Cover the rear electronics and drive motor of a camera dolly, let their heat out, and carry the main switch (22 mm panel type) at x 125, y 62. In chassis coordinates from its middle, the cover lies on two side walls, 8 thick and centred at y ±144, which end at x 245; they have M4 threads at x 110 and 230. It also lies on two gearbox plates centred at y ±30, whose level tops begin at x 171, with M4 threads at x 185 and 225. Over those plates, out to y ±34.5, a closed belt guard lies directly below the cover. From x 180 rearward, frame members rise past the deck with their inner faces at y ±148, and another plate ends at x 90. Below the cover, the motor and its brake stand in shrouds that are closed on top, and the electronics tray ends at x 144. Fingers must stay out, and it works outdoors. The yearly need is 12.

A flat sheet is enough. The walls support it along both sides, and from x 171 rearward the gearbox plates support it along two more lines. The front 76 mm, with the switch, spans 280 mm between the walls. The slots cut into it from x 156, which leaves only 38.7 mm of sheet beside the switch's hole. Taken as a strip alone, it would reach 218 MPa under a push of 100 N on the switch, and 5052-H32 yields at about 193 MPa. But it is not alone: the sheet is screwed to the gearbox plates and reaches forward from them, so it also holds the strip at y 30. From there to the wall the strip spans 110 mm, and the push gives 100 × 78 × 32 / 110 = 2270 N mm, or 88 MPa at the hole. The sheet on the plates takes 71 N of it, 46 mm ahead of their level tops. That is 3260 N mm, or 117 MPa over the 42 mm between the cover's middle and the first slot. It is laser-cut from 2 mm 5052-H32 and painted.

It spans x 95 to 245 and is 295 wide, which leaves 0.5 mm beside each frame member. At that width the edge is only 3.5 mm from the wall screws' centres. A closed 4.5 mm hole would leave a rim of 1.25 mm, so those four holes are slots open to the edge. The four inner ones are plain holes.

Twelve slots, 8 wide and 78 long, let the heat out and are too narrow for a finger. They begin at y ±42, because further in they would open onto the belt guard. They also let rain in. It falls on the closed shrouds and the floor, since the slots begin at x 156, behind the electronics tray, but wind can still drive some onto the tray. The switch has a 22.3 mm hole ahead of the slots, with about 20 mm of solid sheet between.

The part in CadQuery (millimetres):

```python
"""Rear deck."""

import cadquery as cq

CLEAR = {3: 3.4, 4: 4.5, 5: 5.5, 6: 6.6, 8: 9}
SIDES = (1, -1)
WHEELBASE = 830
CHEEK_IN = 25
CHEEK_T = 10
CHEEK_MID = CHEEK_IN + CHEEK_T / 2
CHEEK_HEADS = (190, 230)
WALL_Y = 140
WALL_T = 8
SHEET_T = 2
WALL_OUT, WALL_MID = WALL_Y + WALL_T, WALL_Y + WALL_T / 2
HOOD_HALF = WALL_OUT + SHEET_T
REAR_DECK_X = (95, 245)
DECK_SCREW_X = (-225, -105, 110, 230)
LOUVRE_X, LOUVRE_Y, LOUVRE_W = (160, 230), range(46, 130, 16), 8  # too narrow for a finger
SWITCH_AT, PANEL_HOLE = (125, 62), 22.3


def make_rear_deck():
    louvres = [(sum(LOUVRE_X) / 2, s * y) for y in LOUVRE_Y for s in SIDES]
    cheek_screws = [(WHEELBASE / 2 - head, s * CHEEK_MID) for head in CHEEK_HEADS for s in SIDES]
    # The wall screws sit in slots that open at the deck's edges.
    wall_slots = [(x, s * (WALL_MID + HOOD_HALF) / 2) for x in DECK_SCREW_X[2:] for s in SIDES]

    return (
        cq.Workplane("XY")
        .center(sum(REAR_DECK_X) / 2, 0)
        .rect(REAR_DECK_X[1] - REAR_DECK_X[0], 2 * (WALL_OUT - 0.5))
        .extrude(SHEET_T)
        .edges("|Z")
        .fillet(2)
        .faces(">Z")
        .workplane(origin=(0, 0, SHEET_T))
        .pushPoints(louvres)
        .slot2D(LOUVRE_X[1] - LOUVRE_X[0] + LOUVRE_W, LOUVRE_W)
        .cutBlind(-SHEET_T)
        .pushPoints(cheek_screws)
        .circle(CLEAR[4] / 2)
        .cutBlind(-SHEET_T)
        .pushPoints(wall_slots)
        .slot2D(HOOD_HALF - WALL_MID + CLEAR[4], CLEAR[4], 90)
        .cutBlind(-SHEET_T)
        .pushPoints([SWITCH_AT])
        .circle(PANEL_HOLE / 2)
        .cutBlind(-SHEET_T)
    )


result = make_rear_deck()
```
